Please design the body that carries a sprung suction plunger under a rotating spindle. Zero is the spindle's lower end. The spindle is 11.97 mm in diameter, with a flat 7 mm long, 5.5 mm from its axis and centred 7 mm up, and a belt pulley begins at 15.5 mm. Vacuum comes down its bore and is sealed at its end by an O-ring, 7 mm inside and 1.5 thick.

The plunger's stem is 13.97 mm in diameter. Its top rests 10 mm below zero and rises 5 mm when the cup touches a part. A hardened pin across the stem, 4 mm in diameter and 30 long, sits 36 mm below zero; it must keep the plunger from falling out or turning. A coil spring, 21 mm inside and 24 outside, pushes up against you at 41 mm below zero. Torque peaks at 1.3 N m. The next tool is 60 mm away. Quantity: 120 a year.

The weight rides on a fast head, so this is aluminium, turned from bar. The stem slides in it and the pin rubs on it, so it is hard anodised.

A 12 mm socket, 14 mm deep, takes the spindle and ends 1.5 mm short of the pulley. An M4 set screw, 7 mm above the socket's floor, bears on the spindle's flat. The recess for the O-ring is 1.2 mm deep and squeezes it by a fifth.

From below, a 14 mm bore runs 36 mm deep, which gives the stem its 5 mm of rise. Two slots 4.03 mm wide let the pin travel the same 5 mm and stop it at both ends. They lie in a 32 mm collar, so the pin's ends stay inside. At 1.3 N m the pin first turns in the slots' 0.03 mm of play, so it bears at its ends and not along its whole 8 mm in each side. There some 46 N press on a line about 3 mm long, where the load grows outward to about 31 N/mm and the pressure peaks somewhat over 500 MPa. Under such a line 6061-T6 begins to yield at about 460 MPa, so the slots' sides bed in under the pin's ends. That takes a micrometre or two, little beside the play, and the pin still keeps the plunger from turning. Whether the anodising stays whole there must be tried at full torque. Above the collar the body is a hexagon of 24 mm across flats.

The model, in FreeCAD:

```python
"""Pickup holder. z is the height above the floor: the spindle's lower end, the brief's zero, lies at z = 1192."""

import math
import FreeCAD as App
import Part
from FreeCAD import Vector

UP = Vector(0, 0, 1)
DOWN = Vector(0, 0, -1)
FORE = Vector(0, -1, 0)
LEAD_IN = 0.5


def ring(d, angles, z):
    return [Vector(d / 2 * math.cos(math.radians(a)), d / 2 * math.sin(math.radians(a)), z) for a in angles]


SPINDLE_Z = (1192, 1288)
NOSE = 12
TOOL_TOP, GRUB_Z, SEAL_D, SEAL_DEEP = 1206, 1199, 10.2, 1.2  # O-rings 7 x 1.5, squeezed by a fifth
SHANK_FLATS = 24
TOOL_COLLAR_D = 32
TOOL_COLLAR_Z = (1151, 1164)
PLUNGER_TOP = 1182
PICKUP_TRAVEL = 5
STEM_D = 14
CROSS_PIN = (4, 30)
CROSS_PIN_Z = 1156
PLAY = 0.03


def seat(d, depth, point, way):
    """A bore with a lead-in, sunk from the point along the way."""
    lead_in = Part.makeCone(d / 2 + LEAD_IN, d / 2, LEAD_IN, point, way)
    bore = Part.makeCylinder(d / 2, depth - LEAD_IN, point + way * LEAD_IN, way)
    return lead_in.fuse(bore)


def hexagon(flats, z):
    low, high = z
    corners = ring(flats / math.cos(math.pi / 6), range(0, 360, 60), low)
    return Part.Face(Part.makePolygon(corners + corners[:1])).extrude(UP * (high - low))


def tool_shank():
    """A tool's collar and hexagonal shank, with the socket for the spindle."""
    low, high = TOOL_COLLAR_Z
    shank = hexagon(SHANK_FLATS, (high, TOOL_TOP))
    shank = shank.fuse(Part.makeCylinder(TOOL_COLLAR_D / 2, high - low, Vector(0, 0, low)))
    shank = shank.cut(Part.makeCylinder(4.5 / 2, TOOL_TOP - low, Vector(0, 0, low)))
    shank = shank.cut(seat(NOSE, TOOL_TOP - SPINDLE_Z[0], Vector(0, 0, TOOL_TOP), DOWN))  # the spindle's end stops on its floor
    shank = shank.cut(Part.makeCylinder(SEAL_D / 2, SEAL_DEEP, Vector(0, 0, SPINDLE_Z[0]), DOWN))
    return shank.cut(Part.makeCylinder(4 / 2, 20, Vector(0, 0, GRUB_Z), FORE))


def pin_slot():  # the spring seats the cross pin in its round end
    r = (CROSS_PIN[0] + PLAY) / 2
    y = -TOOL_COLLAR_D
    low, high = CROSS_PIN_Z, CROSS_PIN_Z + PICKUP_TRAVEL
    slot = Part.Wire([
        Part.Arc(Vector(-r, y, high), Vector(0, y, high + r), Vector(r, y, high)).toShape(),
        Part.LineSegment(Vector(r, y, high), Vector(r, y, low)).toShape(),
        Part.Arc(Vector(r, y, low), Vector(0, y, low - r), Vector(-r, y, low)).toShape(),
        Part.LineSegment(Vector(-r, y, low), Vector(-r, y, high)).toShape(),
    ])
    return Part.Face(slot).extrude(Vector(0, 2 * TOOL_COLLAR_D, 0))


low = TOOL_COLLAR_Z[0]
holder = tool_shank()
holder = holder.cut(seat(STEM_D, PLUNGER_TOP + PICKUP_TRAVEL - low, Vector(0, 0, low), UP))
holder = holder.cut(pin_slot())

result = holder.removeSplitter()
Part.show(result)
```
